Please design the piece that hangs a plush robot's head on its neck. Origin: where the nod axis (x) meets the twist axis; y rearward, z up, mm.

- Pivots: steel shoulders Ø4 on the x axis, bare from |x| = 26.5 to 30.3.
- Head: flat shell, 1.3 thick, outer face y = −15.6, with 2.4 holes at (±28.9, 0) for 2 mm screws from inside, and 3.3 holes at x = −14 and 12, z = −7. A knit sleeve, 0.5 when squeezed, lies between.
- Drive: a spring's two legs, at x = −11 and −17, must grip it ahead of the axis. Their gap is 5.6 at radius 9.8 and widens by 10° a side; a hub's finger turns inside radius 9.4. Up to 0.15 N m.
- Stops: they meet it at y = −12.6, x = −4 to 0, 15.5 to 18.5 above and below the axis, with 199 N.

It nods 25° up and 10° down, ungreased; 30,000 a year.

Acetal runs on steel without grease, and moulding gives plate, arms and lug in one shot.

Stops and sleeve leave 2.5 mm for the plate, 62.6 x 22 mm. A tongue 39 mm high carries it out to the stops, whose 199 N presses it against the head's shell. The arms are 3.2 mm thick, which leaves 0.3 mm of play at each end of the bare shoulder, and have 4.25 mm bores.

The lug starts at radius 9.8, just clear of the finger, and fills the wedge between the spring's legs. Behind the outer leg it flares by 1.5 mm at 45°, so the leg cannot climb off.

The screw bosses stand 0.5 mm proud through the sleeve and bear on the shell itself, so the joint does not depend on the knit. Two 3 mm pegs, both below the axis, let the head go on one way only. The mould parts at the sleeve's face, with a slide on each side for the pivot holes.

CAD program (CadQuery, mm):

```python
"""Head yoke. A fork on the back of the head, whose arms turn on the two shoulder screws. The nod saver drives it by a lug."""

from math import copysign, cos, radians, tan
import cadquery as cq

HEAD = dict(centre=(-44, 45), width=127, front=36, back=53, top=101, bottom=0, round=(2.05, 3.1), plan=(2.5, 2.3), dip=6.6)
SLEEVE_SQUEEZED = 0.5
WALL = 1.3
DRAFT = 0.6
BOSS_D = 4.2
PILOT_D = 1.6
PILOT_DEPTH = 8
NAPE = (44, 2.3, 28.4)
HEAD_Y = HEAD["centre"][0]
NAPE_Y = HEAD_Y + NAPE[2]
SERVO_EAR_T = 2.5
HUB_FOOT = 11.3
SAVER_WIRE = 1.1
SAVER_KNEE = 1.5
SAVER_SPLAY = 10
SAVER_PINCH = 0.1
NOD_LUG_R = 9.8  # the lug stands just clear of the hub's finger, which stops the yoke close to where the pivot screws go in
LUG_FLARE, LUG_FLARE_Z = 1.5, (20, 22)  # the lug flares at 45 degrees behind the spring's outer leg, and so keeps it on the finger
END_PLAY = 0.3
TRUNNION_X = 26.5
GUSSET_T = 4
PIVOT_D = 4
PIVOT_PLAY = 0.25
YOKE_W, YOKE_T, YOKE_ARM, YOKE_ARM_W, YOKE_TIP, YOKE_TONGUE = 22, 2.5, 3.2, 14, 5, (13, 39)
YOKE_Y, ARM_X = NAPE_Y + SLEEVE_SQUEEZED, TRUNNION_X + END_PLAY
YOKE_SCREWS = (-ARM_X - BOSS_D / 2, ARM_X + BOSS_D / 2)
YOKE_PEGS, PEG_D = [(-14, -7), (12, -7)], 3  # both below the axis, so that the head goes on one way only
NOD_SAVER = cq.Plane(origin=(SERVO_EAR_T, 0, 0), xDir=(0, -1, 0), normal=(-1, 0, 0))
ON_TWIST_AXIS = cq.Plane(origin=(0, 0, 0), xDir=(1, 0, 0), normal=(0, 1, 0))


def peg(d, tip, root):
    """A round post along y with draft: d across at y = tip, wider toward y = root."""
    way, height = copysign(1, root - tip), abs(root - tip)
    return cq.Workplane(obj=cq.Solid.makeCone(d / 2, d / 2 + height * tan(radians(DRAFT)), height, cq.Vector(0, tip, 0), cq.Vector(0, way, 0)))


def fin(length, width, tip, root, r=0.0):
    """A rib or block along y with draft: length by width at y = tip, larger toward y = root."""
    grow, rims = abs(root - tip) * tan(radians(DRAFT)), []
    for y, more in ((tip, 0), (root, grow)):
        rim = cq.Sketch().rect(length + 2 * more, width + 2 * more)
        if r:
            rim = rim.vertices().fillet(r + more)
        rims.append(rim.moved(cq.Location(cq.Vector(0, 0, y))))
    return cq.Workplane(ON_TWIST_AXIS).placeSketch(*rims).loft(ruled=True)


def jaw_rim(reach, z, wider):
    """The gap between the saver spring's legs, from one radius to another, in the servo's frame."""
    splay = radians(SAVER_SPLAY)
    half = [(r, r * tan(splay) + (SAVER_KNEE - SAVER_WIRE / 2 + SAVER_PINCH) / cos(splay) + wider) for r in reach]
    points = [*half, *[(x, -y) for x, y in half[::-1]]]
    return cq.Sketch().polygon([*points, points[0]]).moved(cq.Location(cq.Vector(0, 0, z)))


def saver_lug(reach):
    """The driven link's lug, with the flare that holds the spring on its drum."""
    start, end = LUG_FLARE_Z
    rims = [jaw_rim(reach, z, wider) for z, wider in ((HUB_FOOT, 0), (start, 0), (start + LUG_FLARE, LUG_FLARE), (end, LUG_FLARE))]
    return cq.Workplane(NOD_SAVER).placeSketch(*rims).loft(ruled=True)


inside = YOKE_Y + YOKE_T
yoke = fin(2 * YOKE_SCREWS[1] + BOSS_D + 0.6, YOKE_W, inside, YOKE_Y, 6)
yoke = yoke.union(fin(*YOKE_TONGUE, inside, YOKE_Y, 3).translate((-GUSSET_T / 2, 0, 0)))  # it meets the stops
for s in (1, -1):
    yoke = yoke.union(fin(YOKE_ARM - 0.1, YOKE_ARM_W, YOKE_TIP, inside).translate((s * (ARM_X + YOKE_ARM / 2), 0, 0)))
yoke = yoke.edges("|X and >Y").fillet(YOKE_TIP)
yoke = yoke.union(saver_lug((NOD_LUG_R, 0.5 - inside)))

pilot = peg(PILOT_D - 2 * PILOT_DEPTH * tan(radians(DRAFT)), NAPE_Y + PILOT_DEPTH, NAPE_Y)  # for a thread-forming screw
for x in YOKE_SCREWS:  # bosses, which bear on the nape shell through the sleeve
    yoke = yoke.union(peg(BOSS_D - 0.1, YOKE_Y + 7, inside).translate((x, 0, 0)))
    yoke = yoke.union(peg(BOSS_D, NAPE_Y, YOKE_Y).translate((x, 0, 0)))
    yoke = yoke.cut(pilot.translate((x, 0, 0)))
for x, z in YOKE_PEGS:
    yoke = yoke.union(peg(PEG_D, NAPE_Y - WALL, YOKE_Y).translate((x, 0, z)))

pivot_bore = cq.Workplane("YZ").circle((PIVOT_D + PIVOT_PLAY) / 2).extrude(TRUNNION_X + 3 * YOKE_ARM, both=True)
result = yoke.cut(pivot_bore)
```
